Inside the rear box of a sun tracker, a controller board and a power converter have to go in and come out as one unit from behind, and this part holds them together; we build 300 a year. Seen from behind and measured from the box's centre, four lugs with M4 threads stand at 62 mm to each side and 56 mm up and down, in a space 213 mm wide and 125 mm high. The board, 130 by 100 mm with holes for M3 screws at 60 and 45 mm, sits centred with its front face 8 mm behind the lugs, while the 280 g converter, 99 mm wide, 36 mm high and 64 mm deep, reaches forward between the lugs from 40 mm above centre, on two M3 threads 74 mm apart.

Everything meets in one plane, so a flat plate does it: 2 mm 5052, laser cut, 140 by 121 mm. That leaves 2 mm above and below in the box. The converter's weight acts 32 mm in front and makes only 0.28 × 9.81 × 0.032 = 0.09 N m, so the plate needs no folded edges.

The lug screws are 56 mm from the centre and the board ends at 50 mm. An M4 head therefore stays 2.5 mm clear of it, and the finished unit is screwed in with the board already on.

Four 4.2 mm holes are reamed for pressed standoffs, which put the board 6 mm behind the plate. The converter's screw heads fit in that gap, through two 3.4 mm holes. They are out of reach once the board is on, so the converter goes on first.

CAD program (CadQuery, mm):

```python
"""Chassis."""

import cadquery as cq

CLEAR = {2: 2.4, 2.5: 2.9, 3: 3.4, 4: 4.5, 5: 5.5, 6: 6.6, 8: 9, 10: 11}
CHASSIS_SCREWS = [(x, z) for x in (-62, 62) for z in (-56, 56)]
CHASSIS_W, CHASSIS_H, CHASSIS_T = 140, 121, 2
STANDOFF_D = 4.2
BOARD_SCREWS = [(x, y) for x in (-60, 60) for y in (-45, 45)]
SUPPLY_UP = 40
SUPPLY_PITCH = 74


def pair_of(pitch, y=0):
    return [(side * pitch / 2, y) for side in (-1, 1)]


chassis = (
    cq.Workplane("XY")
    .box(CHASSIS_W, CHASSIS_H, CHASSIS_T, centered=(True, True, False))
    .edges("|Z")
    .fillet(3)
)
for places, d in ((CHASSIS_SCREWS, CLEAR[4]), (BOARD_SCREWS, STANDOFF_D), (pair_of(SUPPLY_PITCH, SUPPLY_UP), CLEAR[3])):
    chassis = chassis.cut(
        cq.Workplane("XY").pushPoints(places).circle(d / 2).extrude(CHASSIS_T)
    )

result = chassis
```
